The lower half of a slide-out battery pack that also forms a quadcopter's belly. Floor z = 0, centreline x = 0, nose toward −y; the pack leaves toward +y.
- Craft: bay front at y = −16.2, side rims at z = 9.2, tail seam at y = 31.8, tail end at y = 39. Rails inside have faces at x = ±11.45. The belly's lowest line is z = 3.7.
- A flat lid closes the pack at z = 15.9.
- Ahead of the front wall: the belly cover, whose gate leaves a stub on its rear edge at x = 0, and the craft's battery header, whose flange, 10 mm wide and 2.8 mm high about x = 0, z = 14.2, reaches back to y = −15.35. Out of the craft, the charging lead plugs in there. A notch in the craft's bulkhead at x = 7, z = 8.1 to 9.8, clears the tray's own gate.
- Pouch cell: 20 × 40 × 10 mm, centred at y = 13.3. It needs room to swell and must not shift.
- Protection board: 20.2 × 9.8 × 0.8 mm, upright across the pack with its rear face at y = −10.3. Its socket faces forward at z = 14.2.
- The owner pulls the pack out by thumb against 6 to 9 N.
- The cell warms in flight.
- 200,000 a year.

Because the pack is the craft's outer skin, the tray is an ABS moulding with 0.9 mm walls and no second floor. Below z = 9.1 it follows the belly. Above, it narrows to pass the rails, and at the tail it rises to complete the body.

The cell rests on its long edges over the hollow floor, with about 0.6 mm free below its middle. A partition in front and a stop behind leave 41 mm for the 40 mm cell and a foam pad. Slots at each side hold the protection board upright, and the front wall is notched for the connector.

Five ribs stand 0.3 mm proud under the front and give the thumb a grip. The floor has no air slots, and its full 0.9 mm covers the cell. Slots 2 mm wide would cool the cell, but they would also leave the pouch open to a thin tool, and a pierced lithium cell can burn. With the floor closed, the cell's temperature must be measured over a whole flight, against its maker's limit.

The front corners are chamfered to find the bay. Long inside corners have a 0.5 mm radius, and the gate is on the hidden front wall.

CAD program (CadQuery, mm):

```python
"""Battery tray."""

import math
import cadquery as cq

ARC = "arc"  # marks a point as the middle of an arc between its neighbours
WALL, THIN, GAP, DRAFT, FINE_DRAFT = 1.0, 0.9, 0.1, 1.5, 0.6
SHUT_OFF, CORNER = 3.2, 0.5  # lean of the steps on which a mould's halves meet, and the radius of inside corners
SEAM = 18.0  # where the craft's upper and lower shells meet
PLAN = [(0, -37.1, ARC), (8.8, -35.6), (12.2, -32.4, ARC), (16.2, -30.3), (15.6, 0, ARC), (14.0, 31.8), (5.8, 39.0)]
KEEL, KEEL_PLAN = 3.0, [(0, -35.6, ARC), (8.5, -34.2), (11.9, -31.0, ARC), (15.7, -28.7), (15.2, 0, ARC), (13.6, 31.6), (10.0, 34.4)]
BELLY, BELLY_Z, BELLY_R = [(-38, 14.0), (0, 13.4), (40, 11.4)], 3.7, 52.0
COVER_TOP = 8.1
BAY_FRONT = -16.2
BAY_RIM = 9.2
TAIL_SEAM = 31.8
GATE_POCKET = (3.6, 0.6)
COVER_GATE_X = 0.0
GRIP_Y, GRIP_PITCH, GRIP_LENGTHS = -15.2, 1.1, (9.0, 8.6, 8.2, 7.8, 7.4)
PACK_X = 11.25
LID_Z = (15.9, 16.9)
PACK_LEAD_IN = 0.6
CELL, CELL_AT = (20.0, 40.0, 10.0), (0, 13.3, 5.18)  # pouch cell 102040
PARTITION_Y = (-8.9, -7.75)
PCB = 0.8
PACK_BOARD, PACK_BOARD_AT = (20.2, 9.8), (0, -10.3, 10.9)
POWER_Z = 14.2
HEADER_FLANGE = (5.0, 0.8, 1.4)
CELL_TAB = (5.9, 3.0)  # on the protection board


def tan(degrees):
    return math.tan(math.radians(degrees))


def both(half):
    """A whole outline from its left half."""
    ends = [p for p in half if p[0] or len(p) > 2]
    return ends + [(-p[0], *p[1:]) for p in reversed(half) if p[0]]


def shifted(points, inset):
    """The outline's points, moved inward."""
    corners = [cq.Vector(*p[:2]) for p in points]
    hand = math.copysign(1, sum(a.cross(b).z for a, b in zip(corners, corners[1:] + corners[:1])))
    out = []
    for k, p in enumerate(corners):
        a, b = (cq.Vector(0, 0, hand).cross(d).normalized() for d in (p - corners[k - 1], corners[(k + 1) % len(corners)] - p))
        q = p + (a + b) * (inset / (1 + a.dot(b)))
        out.append((q.x, q.y, *points[k][2:]))
    return out


def outline(points, plane, inset=0.0):
    """A closed wire of lines and arcs through the points."""
    points = shifted(points, inset)
    start = next(k for k, p in enumerate(points) if len(p) == 2)
    points = points[start:] + points[: start + 1]
    sketch = cq.Workplane(plane).moveTo(*points[0])
    for p, a in zip(points, points[1:]):
        if len(p) > 2:
            sketch = sketch.threePointArc(p[:2], a)
        elif len(a) == 2:
            sketch = sketch.lineTo(*a)
    return sketch.close()


def level(z):
    return cq.Plane((0, 0, z), (1, 0, 0), (0, 0, 1))


def station(y):
    """The plane across the body at y, with sketch axes x and z."""
    return cq.Plane((0, y, 0), (1, 0, 0), (0, -1, 0))


def loft(outlines, ruled=False):
    return cq.Workplane(obj=cq.Solid.makeLoft([o.val() for o in outlines], ruled))


def drafted(points, z0, z1, draft=DRAFT, inset=0.0):
    """A prism that narrows from z0 to z1."""
    return loft([outline(points, level(z0), inset), outline(points, level(z1), inset + abs(z1 - z0) * tan(draft))], ruled=True)


def oblong(x0, x1, y0, y1):
    return [(x0, y0), (x1, y0), (x1, y1), (x0, y1)]


def block(x0, x1, y0, y1, z0, z1, draft=0.0):
    return drafted(oblong(x0, x1, y0, y1), z0, z1, draft)


def pair(shape):
    """The shape and its mirror image on the right side."""
    return shape.mirror("YZ", union=True)


def swept(sections):
    """A smooth body through left half sections, each given with its y."""
    return loft([outline(both(half), station(y)) for y, half in sections])


def belly_height(x):
    return BELLY_Z + BELLY_R - math.sqrt(BELLY_R**2 - x**2)


def belly(wall=0.0):
    """The crowned and chamfered underside."""
    sections = []
    for y, x in BELLY:
        corner, z = x - 0.65 * wall, belly_height(x) + 0.85 * wall
        sections.append((y, [(0, BELLY_Z + wall, ARC), (corner, z), (corner + 6, z + 6), (corner + 6, 21)]))
    return swept(sections)


def lower_skin(wall=0.0):
    """The body below the seam; with a wall, the room inside it."""
    skin = loft([outline(both(PLAN), level(SEAM), wall), outline(both(KEEL_PLAN), level(KEEL), wall)], ruled=True)
    if wall:
        skin = skin.union(outline(both(PLAN), level(SEAM), wall).extrude(1))
    return skin.intersect(belly(wall))


def sideways(points, x0, x1):
    """A prism across the craft, from points of y and z."""
    return outline(points, cq.Plane((x0, 0, 0), (0, 1, 0), (1, 0, 0))).extrude(x1 - x0)


def tail_room(inset):
    """The inside of the pack in plan, at the height of its lid."""
    (x0, y0), (x1, y1) = shifted(both(PLAN), 1.45)[5:7]
    x = PACK_X - THIN
    return shifted(both([(x, BAY_FRONT + 1.05), (x, y0 + (x0 - x) * (y1 - y0) / (x0 - x1)), (x1, y1 - 0.3)]), inset)


def pack_room():
    room = lower_skin(WALL * THIN).intersect(drafted(tail_room(-0.05), SEAM + 1, KEEL, FINE_DRAFT))
    return (
        room.edges()
        .filter(lambda e: e.positionAt(0.5).z < SEAM and e.positionAt(0.5).y < TAIL_SEAM)
        .fillet(CORNER)
    )


def pack_tail(top):
    """What of the pack stands out behind the lower shell. The seam between them leans aft."""
    return block(-45, 45, TAIL_SEAM, 70, BAY_RIM - 1, top, SHUT_OFF)


def pack_port():
    """The notch in the front wall for the header's flange, or for the plug of the charging lead."""
    (half, _, high), front = HEADER_FLANGE, BAY_FRONT + GAP / 2
    return block(-half - 0.35, half + 0.35, front - 1, front + 1.6, SEAM, POWER_Z - high - 0.3, FINE_DRAFT)


def cover_gate_relief():
    half, front = GATE_POCKET[0] / 2, BAY_FRONT + GAP / 2
    return block(COVER_GATE_X - half, COVER_GATE_X + half, front - 1, front + GATE_POCKET[1] + 0.07, POWER_Z, COVER_TOP - 1.3, FINE_DRAFT)


def make_battery_tray():
    front, rim = BAY_FRONT + GAP / 2, BAY_RIM - GAP
    gutter = (
        lower_skin(WALL * THIN)
        .intersect(block(PACK_X + 0.05, 20, front + WALL, TAIL_SEAM - WALL, rim + 1, KEEL, FINE_DRAFT))
        .faces("<X")
        .edges("<Z")
        .fillet(CORNER)
    )

    # The front corners and the front of the rim are chamfered to lead the pack in
    side = PACK_X + 0.07
    lead_in = sideways([(front, rim - PACK_LEAD_IN), (front + 1.5 * PACK_LEAD_IN, rim), (front, rim)], side, 20)
    form = (
        block(-20, 20, front, 45, rim, 0, FINE_DRAFT)
        .union(pack_tail(SEAM - GAP))
        .cut(pair(lead_in))
        .union(drafted(both([(side - PACK_LEAD_IN, front), (side, front + PACK_LEAD_IN), (side, TAIL_SEAM + 1)]), rim, LID_Z[0], FINE_DRAFT))
    )

    grip = cq.Workplane(level(KEEL))
    for k, length in enumerate(GRIP_LENGTHS):
        grip = grip.moveTo(0, GRIP_Y + k * GRIP_PITCH).slot2D(length, 0.6)
    grip = grip.extrude(1.3).intersect(belly().translate((0, 0, -0.3)))

    y, board_y, inner = CELL_AT[1], PACK_BOARD_AT[1], PACK_X - THIN + 0.3
    partition = (
        block(-inner, inner, *PARTITION_Y, 4.2, LID_Z[0] - 0.6, FINE_DRAFT)
        .edges(">Z")
        .edges(">Y")
        .chamfer(0.4)
        .intersect(belly(THIN / 2))
        .cut(pair(block(CELL_TAB[0] - 1.3, CELL_TAB[0] + 1.3, board_y, 0, SEAM, PACK_BOARD_AT[2] + CELL_TAB[1] - 0.9, DRAFT)))
    )

    tray = lower_skin().intersect(form).cut(pack_room()).cut(pair(gutter)).union(grip)
    # The cell lies on its two long edges in the hollow floor. It has 0.6 to swell below and 0.7 up to the lid. A partition and a rear stop hold it
    stop = block(-5, 5, y + CELL[1] / 2, 35.0, 4.5, 8.0, FINE_DRAFT).intersect(
        sideways([(32, 4.0), (34.4 - 0.29 * 0.5, 4.0), (34.4 + 0.29 * 4.5, 9.0), (32, 9.0)], -6, 6)
    )
    tray = tray.union(partition).union(stop)
    # Slots of the protection board
    tray = (
        tray.union(pair(block(inner - 1.5, inner, board_y + GAP, PARTITION_Y[0] + 0.4, 5.2, LID_Z[0] - 2, FINE_DRAFT)))
        .union(pair(block(inner - 1.5, inner, board_y - PCB - WALL - 2 * GAP, board_y - PCB - GAP, 5.2, LID_Z[0] - 2, FINE_DRAFT)))
        .union(pair(block(inner - 1.5, inner, board_y - PCB - 0.5, board_y + 0.5, 5.2, PACK_BOARD_AT[2] - PACK_BOARD[1] / 2)))
    )
    # The front wall steps back opposite the belly cover's gate
    half, depth = GATE_POCKET[0] / 2, GATE_POCKET[1]
    return (
        tray.union(block(COVER_GATE_X - half - WALL, COVER_GATE_X + half + WALL, front + 0.3, front + depth + WALL, BELLY_Z + THIN / 2, POWER_Z, FINE_DRAFT))
        .cut(cover_gate_relief())
        .cut(pack_port())
    )


result = make_battery_tray()
```
